We need a cover for the open side of a hose reel's hub, so that loose turns of hose can't catch on the valves, wires and electronics behind it.

Datum: the reel's axis, with y toward the valves.

- Four posts with M6 threads at x, y = ±74 carry it. Their ends lie in one plane.
- A 25 mm axle passes through the middle, and a 4 mm cable runs beside it, 19 mm from the axis. Both turn with the cover.
- The hub's back disc has a radius of 205 mm.
- The valves' heads stand between y = 170 and y = 222, well behind the cover. The operator must see and reach them from the front, to vent them by hand.

People will lean on it with up to 200 N. It is rained on. 120 a year.

All but the bow that the valves need, below, lies in one plane, so the sheet is a single laser-cut blank of 2 mm stainless 304 with no bends; the bow is welded to its back. The cover weighs about 2.3 kg. Its welds are pickled against rust, and it needs no paint.

Its outline follows the back disc at 410 mm diameter, so hose slides past both alike. On the valve side I cut it off straight at y = 173. Without that cut the sheet would reach to 205 mm and hide most of the valves' heads; with it, they lie open to hand and eye. The sheet alone would also leave them open to the hose, as the heads stand out 49 mm past the cut. So a bow of 10 mm stainless 304 rod leaves the sheet at both ends of the cut and runs round outside the heads at y = 235. A turn of hose lies across the bow, and is too stiff, with the push rod inside it, to dip through to the heads. The 57 mm between bow and sheet still let a hand through.

Someone who leans on the bow pushes 62 mm past the cut. If one leg had to take all 200 N, 8 mm rod would reach 247 MPa and stay bent, as 304 yields at about 205 MPa; 10 mm rod reaches 126 MPa. The legs run on along the sheet's back to y = 40, past the upper posts, so that they carry the push to the posts and the sheet's edge doesn't fold. At those posts the push has a lever of 161 mm, which would bring the rod alone to 328 MPa; but there the welds make leg and sheet bend as one, and with a 60 mm strip of the sheet the leg stays under 140 MPa. Short welds on both sides of each leg hold them, and draw the sheet less than a full seam would.

The centre hole is 56 mm. The cable's outer edge runs at 21 mm radius, so it keeps 7 mm from the sheet's edge and needs no grommet.

Four 6.6 mm holes take the M6 screws, with enough play for posts that stand slightly off. The posts sit about halfway out, which leaves the rim free to flex a little when someone leans on it.

CAD program (CadQuery, mm):

```python
"""Hub cover."""

import cadquery as cq


def grid(dx, dy, x=0, y=0):
    return [(x + i * dx / 2, y + j * dy / 2) for i in (-1, 1) for j in (-1, 1)]


HUB_D = 410
COVER_T = 2
COVER_CHORD = 173
HUB_POSTS = grid(148, 148)
# The bow keeps hose off the valves' heads. Its legs lie on the sheet's back, and are drawn 0.5 mm into it for the welds.
BOW_D, BOW_X, BOW_Y, BOW_FOOT, BOW_R = 10, 105, 235, 40, 40
BOW_Z = 0.5 - BOW_D / 2


def bow_line():
    """Up one leg, round outside the valves' heads, and down the other."""
    x, y, reach = BOW_X - BOW_R, BOW_Y - BOW_R, BOW_R * 0.5 ** 0.5
    return (
        cq.Workplane("XY", origin=(0, 0, BOW_Z))
        .moveTo(BOW_X, BOW_FOOT)
        .lineTo(BOW_X, y)
        .threePointArc((x + reach, y + reach), (x, BOW_Y))
        .lineTo(-x, BOW_Y)
        .threePointArc((-x - reach, y + reach), (-BOW_X, y))
        .lineTo(-BOW_X, BOW_FOOT)
    )


cover = (
    cq.Workplane("XY")
    .circle(HUB_D / 2)
    .circle(56 / 2)
    .pushPoints(HUB_POSTS)
    .circle(6.6 / 2)
    .extrude(COVER_T)
    .cut(
        cq.Workplane("XY", origin=(0, COVER_CHORD, 0))
        .box(HUB_D, 100, COVER_T, centered=(True, False, False))
    )
)

bow = (
    cq.Workplane("XZ", origin=(BOW_X, BOW_FOOT, BOW_Z))
    .circle(BOW_D / 2)
    .sweep(bow_line())
)

result = cover.union(bow)
```
